Two links of a palletizing robot share one fixed axle at the arm's foot. Distances are from its middle.

Each end sits in a cap with a socket of 50.03 mm, which supports it from 111 to 154 mm, where the socket's floor is. The cap's floor and flange are 9 mm thick together, with a 13.5 mm hole in the centre, and the cap must be drawn tight against its support. One link turns on two taper roller bearings of 50 mm bore, centred at ±100. The other turns on two cylindrical roller bearings, also 50 mm bore, centred at ±50. In motion the first link loads the axle with 28 kN and the second with 32 kN. The links swing to and fro about 900 times an hour, two shifts a day. The axle is pushed in from one side. Make 200 a year.

All four bearings and both sockets are 50 mm, so the axle is one plain diameter that can be ground in a single pass and pushed through from either side.

Taking each support at the middle of its socket, 132 mm out, and both loads in the same direction, the bending is 16 kN x 82 mm + 14 kN x 32 mm = 1.76 kN m. On a 50 mm bar that is 1,760,000 / 12,270 = 143 N/mm², rising and falling as the arm works. I choose 42CrMo4, turned, hardened and ground, for fatigue strength and for seats that survive bearing changes.

The length is 307.8 mm, 0.1 short of each socket's floor. An M12 bolt in the end therefore first draws the cap against its support, and only then can it bear on the axle. The threads are 32 mm deep, so a 30 mm bolt can't bottom. Chamfers of 1.5 mm lead the ends through the bearings.

CAD program (OpenSCAD, mm):

```openscad
// Foot pin.

$fn = 96;

NIP = 0.1;  // a pin ends so far short of its cap's floor, so that the bolt first draws the cap on the fork

CAST_GAP = 4;  // what swings in a fork stays so far from its cast faces

// A pin in two taper roller bearings, back to back: 32010
PIN = 50;
CHEEK = 32;
BOLT = 12;

CAP_FLOOR = 4;
SEAT_STOCK = 2;
FORK_GAP = CAST_GAP + SEAT_STOCK;  // from a fork to the faced end of a bearings' housing
FOOT_HALF = 122 - SEAT_STOCK;
CHAMFER = 1.5;

function cap_seat(half) = half + FORK_GAP + CHEEK;
function pin_half(half) = cap_seat(half) - CAP_FLOOR - NIP;
function pin_tap(bolt) = 2.5 * bolt + 2;

// Revolves [diameter, z] about Z.
module turned(profile) {
    rotate_extrude()
        polygon([for (p = profile) [p[0] / 2, p[1]]]);
}

module pin(half) {
    h = pin_half(half);
    deep = pin_tap(BOLT);
    turned([
        [0, deep - h],
        [BOLT, deep - h],
        [BOLT, -h],
        [PIN - 2 * CHAMFER, -h],
        [PIN, CHAMFER - h],
        [PIN, h - CHAMFER],
        [PIN - 2 * CHAMFER, h],
        [BOLT, h],
        [BOLT, h - deep],
        [0, h - deep]
    ]);
}

pin(FOOT_HALF);
```
